In a hand-operated isolator, a spring throws a 5 mm thick steel slide to off or on. Two pads on a fixed bar catch it, one at each end of its travel.
- The bar's face is 62 mm long and 5 mm high. The slide must come to rest 8 mm from it.
- The slide strikes with the edge of a window, 62.4 mm long with corner radii of 2.5 mm.
- Bar and slide lie midway in a gap 6 mm high.
- A throw leaves up to 2.5 J, an estimate still to be tested. The spring then holds the slide on the pad with 360 N.
- After 2.2 mm of overrun the slide would hit steel.
- The air reaches 49 °C, and the slide is greased.
- 300 pads are needed a year.

The pad has to stop 2.5 J within 2.2 mm while the spring still pushes with 360 N, so it must push back with at least 2.5 / 0.0022 + 360 = 1,500 N on average. A plain block of hard polyurethane, 95 Shore A, does this in little room and tolerates grease. It is laser cut from 4 mm sheet, which needs no mould for 300 pieces a year.

The 8 mm between bar and slide sets the thickness in the direction of the blow. The length is 56 mm, because the window's edge is straight for only 62.4 - 5 = 57.4 mm, and the pad should not ride up on the radii. At 4 mm high it is 1 mm lower than bar and slide, which leaves it room to swell, as the last paragraph shows.

The face is then 56 x 4 = 224 mm². It carries at least 1,500 / 224 = 6.7 N/mm² on average during the stop, and 360 / 224 = 1.6 N/mm² at rest. I expect about 1.8 mm of compression, between a fifth and a quarter of the thickness, and so (2.5 / 0.0018 + 360) / 224 = 7.8 N/mm² during the stop; that is still to be tested.

A pad as high as bar and slide would jam in the gap. Polyurethane keeps its volume, so squeezed by 1.6 mm, a fifth, it would swell from 5 to about 5 / 0.8 = 6.25 mm high, 0.25 mm more than the gap. The pad is therefore 4 mm high and set midway up the bar's face: even squeezed by the full 2.2 mm, it swells only to about 4 x 8 / 5.8 = 5.5 mm. The lower pad gives way further, about 1.8 mm instead of 1.6, so the test must show that it stops the slide within 2.2 mm.

The model, in OpenSCAD:

```openscad
// Buffer pad.

$fn = 96;

FORK_T = 5;
BUFFER_PAD = [8, 56];
BUFFER_PAD_H = 4;  // lower than the bar: squeezed, it swells

// A plain plate on z = 0 with rounded corners.
module flat(w, h, t, r = 3) {
    linear_extrude(t)
        offset(r)
            square([w - 2 * r, h - 2 * r], center = true);
}

// Midway up the bar's face, whose lower edge is on z = 0.
translate([0, 0, (FORK_T - BUFFER_PAD_H) / 2])
    flat(BUFFER_PAD[0], BUFFER_PAD[1], BUFFER_PAD_H, r = 1);
```
